A small brushless motor drives a steel wheel through this part at 26,000 rpm, with 13.5 mN·m at stall and about 15 on a full battery. The motor's shaft is 1.0 mm across, ground to h5, and ends 1.9 mm above the motor's front pilot; the wheel fills 1.0 to 1.9 mm above that pilot, 7.95 mm away, and has 45 teeth of module 0.3, shifted −0.5, at 20°. A resin bore of 3.6 mm surrounds the pinion. It runs in grease, and 12,000 are needed a year.

Eight teeth follow from 2 × 7.95 / 0.3 − 45. A shift of +0.5 leaves them almost free of undercut, and their tips, 3.24 mm across, clear the resin bore by 0.18 mm.

There is no room for a key or set screw on a 1.0 mm shaft, so the pinion holds by a press fit in a 0.98 mm bore. I estimate that it carries 30 mN·m at its loosest, twice the stall torque; this is still to be tested. It is 1.4 mm long for a 0.9 mm wheel, and the extra length adds grip.

Tooth force on a full battery is only 15 / 1.2 = 12.5 N, so phosphor bronze will do. It needs no hardening, so the reamed bore keeps its size. A 0.1 mm cone at the lower end starts the bore on the shaft.

CAD program (OpenSCAD, mm):

```openscad
// Motor pinion. Its lower end, at z = 0, sits 0.5 mm above the motor's front pilot, and its top is flush with the shaft's end.

$fn = 96;
eps = 0.01;

MOTOR_PINION = [0.3, 8, 0.5];  // module, teeth, profile shift
PRESSURE_ANGLE = 20;
BACKLASH = 0.03;
// in modules: the fillet at a tooth's root; what a pinion's tips are shortened by
FOOT_H = 0.35;
FOOT_W = 0.25;
TOPPING = 0.1;
// an H7 bore that stays tight on the motor's h5 shaft
MOTOR_PINION_L = 1.4;
MOTOR_PINION_PRESS = 0.02;
MOTOR_PINION_EDGE = 0.1;
MOTOR_SHAFT = 1.0;

FLANK_STEPS = 16;
FOOT_STEPS = 8;

bore = (MOTOR_SHAFT - MOTOR_PINION_PRESS) / 2;

function tip_d(gear) = gear[0] * (gear[1] + 2 + 2 * gear[2] - 2 * TOPPING);
function root_d(gear) = gear[0] * (gear[1] - 2.5 + 2 * gear[2]);
function polar(radius, degrees) = radius * [cos(degrees), sin(degrees)];

// The involute's roll, in radians, at diameter d
function roll(d, base) = sqrt(max(pow(d / 2 / base, 2) - 1, 0.01));

// One involute flank from its foot to the tip, as [radius, degrees from the middle of the tooth].
function flank(gear) =
    let (
        a = PRESSURE_ANGLE,
        base = gear[0] * gear[1] / 2 * cos(a),
        half = ((PI / 2 + 2 * gear[2] * tan(a) - BACKLASH / 2 / gear[0]) / gear[1] + tan(a)) * 180 / PI - a,
        first = roll(root_d(gear) + 2 * FOOT_H * gear[0], base),
        last = roll(tip_d(gear), base)
    )
    [for (k = [0:FLANK_STEPS])
        let (t = first + (last - first) * k / FLANK_STEPS)
        [base * sqrt(1 + t * t), half - t * 180 / PI + atan(t)]];

// The fillet from inside the root circle up to the flank's foot, which it leaves radially.
function fillet(gear, foot_r, foot) =
    let (
        root = root_d(gear) / 2,
        heel_r = root - 0.02,
        heel = polar(heel_r, FOOT_W * gear[0] / root * 180 / PI),
        dx = foot_r - heel[0],
        dy = heel[1],
        r = (dx * dx + dy * dy) / (2 * dy),
        sweep = 2 * atan(dy / dx)
    )
    [for (k = [FOOT_STEPS:-1:1])
        let (s = sweep * k / FOOT_STEPS)
        (foot_r - r * sin(s)) * polar(1, foot) + r * (1 - cos(s)) * polar(1, foot + 90)];

// One tooth on +x
module tooth(gear) {
    side = flank(gear);
    edge = concat(
        fillet(gear, side[0][0], side[0][1]),
        [for (p = side) polar(p[0], p[1])]
    );
    polygon(concat(
        edge,
        [[tip_d(gear) / 2, 0]],
        [for (i = [len(edge) - 1:-1:0]) [edge[i][0], -edge[i][1]]]
    ));
}

// A spur gear's section, with a tooth on +x.
module teeth_outline(gear) {
    circle(root_d(gear) / 2);
    for (i = [0:gear[1] - 1])
        rotate(i * 360 / gear[1])
            tooth(gear);
}

difference() {
    linear_extrude(MOTOR_PINION_L)
        teeth_outline(MOTOR_PINION);
    translate([0, 0, -eps])
        cylinder(r = bore, h = MOTOR_PINION_L + 2 * eps);
    translate([0, 0, -eps])
        cylinder(r1 = bore + MOTOR_PINION_EDGE + eps, r2 = bore - eps, h = MOTOR_PINION_EDGE + 2 * eps);
}
```
